Inside a 48 V connector, this bar takes the plus pole's 600 A from clamped contact leaves to a flexible braid. Use x from the connector's middle, y from its mounting face (positive rearward), z from mid-height.

- Braid of 168 mm², 29 wide, its compacted end meeting the bar at x 13, y 59.
- Keep to 5 A/mm² or less.
- Two leaves, 28 high, are clamped on the inner face (x 10) and end at y 49 and 51. A spring tail 0.6 thick lies under them up to y 26.1 and must not hold them off.
- A heat sink lies on the outer face, y 19 to 53.
- Four M4 screws at y 29 and 43, z ±6.25; two 2.5 mm press-fit pins at y 24, z ±9.
- The housing room is 29.8 high at its open rear, y 36, and tapers to 29.2 at its floor, y 2.2. A stop 3 wide and 1.6 high stands at z 0 up to y 6.2; the minus room has two, at z ±6.5.
- 50,000 a year.

The narrowest section sets the thickness. Across two 4.5 mm screw holes a 29 mm bar keeps 20 mm, and at 6 mm thick that is 120 mm², just 5 A/mm² at 600 A. The same 6 x 29 mm section suits the braid's compacted end for a butt weld.

The bar is copper, blanked, then drilled, tumbled and nickel plated on its faces. A milled rebate, 0.6 mm deep and ending at y = 26.4, takes the spring tail. Behind it the outer leaf lies flat on copper for 22.6 mm. At the pins the section is 24 x 5.4 = 130 mm², so the rebate does not govern.

A slot 3 mm deep and 6 mm high in the front end bottoms on the stop at z = 0. In the minus room the two stops would meet solid copper and hold the bar 3 mm out, which shows the mistake at once. The front corners are rounded to 2 mm to help entry.

The model, in CadQuery:

```python
"""Plus busbar. Here x = 0 is the middle of its thickness, 13 from the connector's middle; y and z are the connector's."""

import cadquery as cq

KEYS = {1: (0,), -1: (-6.5, 6.5)}
KEY_SLOT = (3, 6)
BAR_T = 6
BAR_W = 29
BAR_START = 3.2
BAR_END = 59
BAR_R = 2
SINK_START = 19
SINK_L = 34
FIN_PITCH = 2.5
SCREW_PITCH = (14, 5 * FIN_PITCH)
JOINT_HOLE = 4.5
PIN_D = 2.5
PIN_Y = 24
PIN_PITCH = 18
HELPER_T = 0.6
HELPER_END = 26.1
REBATE_END = HELPER_END + 0.3  # the pins place the tail, which stays clear of the step in the bar
JOINT_Y = SINK_START + SINK_L / 2
SCREWS = [(JOINT_Y + i * SCREW_PITCH[0] / 2, j * SCREW_PITCH[1] / 2) for i in (-1, 1) for j in (-1, 1)]
PINS = [(PIN_Y, j * PIN_PITCH / 2) for j in (-1, 1)]


def joint_holes():
    """(y, z, diameter) of the holes for screws and pins."""
    return [(*place, JOINT_HOLE) for place in SCREWS] + [(*place, PIN_D) for place in PINS]


def make_busbar(side):
    bar = (
        cq.Workplane("XY")
        .box(BAR_T, BAR_END - BAR_START, BAR_W, centered=(True, False, True))
        .translate((0, BAR_START, 0))
        .edges("|X and <Y")
        .fillet(BAR_R)
    )
    key_slots = (
        cq.Workplane("YZ")
        .pushPoints([(BAR_START, z) for z in KEYS[side]])
        .box(2 * KEY_SLOT[0], KEY_SLOT[1], 2 * BAR_T)
        .edges("|X")
        .fillet(BAR_R)
    )
    bar = bar.cut(key_slots)
    for y, z, hole in joint_holes():
        bar = bar.cut(cq.Workplane("YZ").center(y, z).circle(hole / 2).extrude(BAR_T, both=True))
    # rebate for the helper spring
    rebate = (
        cq.Workplane("YZ", origin=(-BAR_T / 2, 0, 0))
        .rect(2 * REBATE_END, 2 * BAR_W)
        .extrude(HELPER_T)
    )
    return bar.cut(rebate)


result = make_busbar(1)
```
